A column of 80 mm square tube, 1,000 mm tall, stands welded on top of a cross beam of the same tube. On its outer side hangs a milling unit of about 47 kg, its centre of mass some 315 mm outward and 360 mm forward of the column's axis, which puts about 145 N m on the foot in the plane of the cross beam and about 165 N m across it. Stiffen that foot on the inner side, in the plane of the cross beam. Measured from the column's inner face, a cable trough on the beam begins 178 mm away. The frame is welded and painted, and two columns a machine make four pieces a year.

Strength is not the issue: the two moments together stress the column by only about 11 MPa. The thin tube walls at the joint are what give, and the spindle would move with them. A gusset lengthens the foot.

With a 150 mm leg on the beam, the base that resists the tilt grows from 80 to 230 mm, and the edge force falls from 145 / 0.08 = 1.8 kN to 145 / 0.23 = 0.6 kN. Against the forward tilt the flat plate does next to nothing: there the base stays 80 mm, and the edge force 165 / 0.08 = 2.1 kN. The upright leg is 300 mm, since the moment runs up the column. The foot ends 28 mm short of the cable trough.

It is a flat piece of 10 mm mild steel S235, laser cut and welded to both tubes. Both tips are cut off 15 mm wide, because a sharp point would melt away before the weld could be carried round it. The inner corner is cut off at 45°, 10 mm along each leg: left square, it would land on the column's own weld, about 4 mm a leg, and hold the plate some 2 mm off both tubes.

CAD program (FreeCAD, mm):

```python
"""Column gusset."""

import FreeCAD as App
import Part
from FreeCAD import Vector

COLUMN_GUSSET = (150, 300, 10)


def plate(corners, thick):
    """A polygon, extruded."""
    points = [Vector(x, y, 0) for x, y in corners]
    outline = Part.makePolygon(points + points[:1])
    return Part.Face(outline).extrude(Vector(0, 0, thick))


foot, high, thick = COLUMN_GUSSET
result = plate([(-10, 0), (0, 10), (0, high), (-15, high), (-foot, 15), (-foot, 0)], thick)  # the cut inner corner clears the column's own weld

Part.show(result)
```
